In a robot joint, a roller bearing must sit true to the reduction gear above it. You design the piece between them. z = 0 is the top face of the bearing's outer ring.

- Bearing: hardened steel, outside Ø85 h5, top edge chamfered 0.5 mm and free for at least 3 mm. The outer ring's bore is Ø65.2; the inner ring turns within it, its top face at z = -0.3.
- Gear: a ground cast-iron collar, Ø67 h5, comes down to z = 12.
- Housing: an aluminium web with a recess Ø89.3, from z = 13.5 up to its floor at 16.5. It rests on your piece.
- Twelve M4 screws on Ø75, the first at 15°, and a 3 mm dowel at 0° pass through and clamp everything.
- The gear's thin cup, Ø63.5, turns inside from z = 1 up.

The inside is full of grease. O-rings with 67 mm bore and 1 mm cord must seal to both bearing and collar. The surfaces of your piece that centre collar and bearing may be 0.01 mm out of true to each other. The joint sees 200 N m of tilting. 2,400 a year.

Accuracy decides this part. The neighbours that it centres are steel and cast iron, so I use C45, which expands nearly as they do and bears the screws' clamping. It is turned and drilled, and its two seats are ground to K5.

A lip 3 mm deep and 2 mm thick fits round the bearing's Ø85. The Ø67 bore takes the collar over 3 mm, its lead-in included. The body is Ø89 and 16.5 mm high, so it fills the web's recess in height but stays 0.15 mm clear at the side: the housing must not push it off centre.

Each O-ring gets 0.75 mm for its 1 mm cord, a quarter of squeeze. One lies in a groove in the lower face, the other in a Ø68.5 step at the upper mouth. A small inner ledge, Ø64.6, forms the lower groove's inner wall and leaves 0.55 mm beside the cup. Tilting adds 2 × 200 / (12 × 0.0375) = 890 N to the most loaded screw, well within an M4's preload.

The part in CadQuery (millimetres):

```python
"""Large gear spacer."""

import cadquery as cq

CLEARANCE = {2.5: 2.9, 3: 3.4, 4: 4.5, 5: 5.5, 6: 6.6, 8: 9}
LEAD_IN = 0.5
O_RING_SQUEEZE = 0.25
EDGE = 0.3
SPACER_PILOT = 3
PILOT_LIP = 3  # of the spacer round the roller bearing
SPACER_LEDGE = (0.7, 1.5)  # inside the O-ring's groove: wide, high
GEAR_DOWEL_WAY = 3.1

web = 7.5
gear_d = 85  # roller bearing and circular spline alike
spline_w = 10
gear_r = 37.5
gear_screws = (12, 4, 40)  # count, thread, length
cup_length = 32
cup_way = 67  # the spline's collar, and the bore of the gear room's O-rings
cord = 1
groove_w = 1.5

bore_r = gear_d / 2
spacer_r = bore_r + 2
gland = cord * (1 - O_RING_SQUEEZE)
spacer_height = cup_length - 1 - spline_w - web + SPACER_PILOT

# In a face of the gear room, inside the ring of screws
groove_outer = cup_way / 2 + cord
groove_inner = groove_outer - groove_w

# Centres the roller bearing on the circular spline's collar, which an O-ring seals in the mouth.
way, top = cup_way / 2, spacer_height
mouth = way + gland
ledge, ledge_top = groove_inner - SPACER_LEDGE[0], SPACER_LEDGE[1]
spacer = (
    cq.Workplane("XZ")
    .polyline([
        (bore_r, 0),
        (bore_r, -PILOT_LIP + LEAD_IN),
        (bore_r + LEAD_IN, -PILOT_LIP),
        (spacer_r - EDGE, -PILOT_LIP),
        (spacer_r, -PILOT_LIP + EDGE),
        (spacer_r, top - LEAD_IN),
        (spacer_r - LEAD_IN, top),
        (mouth, top),
        (mouth, top - groove_w),
        (way, top - groove_w),
        (way, ledge_top),
        (ledge + LEAD_IN, ledge_top),
        (ledge, ledge_top - LEAD_IN),
        (ledge, 0),
    ])
    .close()
    .revolve(360, (0, 0, 0), (0, 1, 0))
)

o_ring_groove = cq.Workplane("XY").circle(groove_outer).circle(groove_inner).extrude(gland)

# The ways for the gear screws and their dowel.
count, thread, _ = gear_screws
screw_ways = (
    cq.Workplane("XY")
    .polarArray(gear_r, 180 / count, 360, count)  # leaves the x axis free for a dowel
    .circle(CLEARANCE[thread] / 2)
    .extrude(spacer_height)
)
dowel_way = cq.Workplane("XY").center(gear_r, 0).circle(GEAR_DOWEL_WAY / 2).extrude(spacer_height)

result = spacer.cut(o_ring_groove).cut(screw_ways).cut(dowel_way)
```
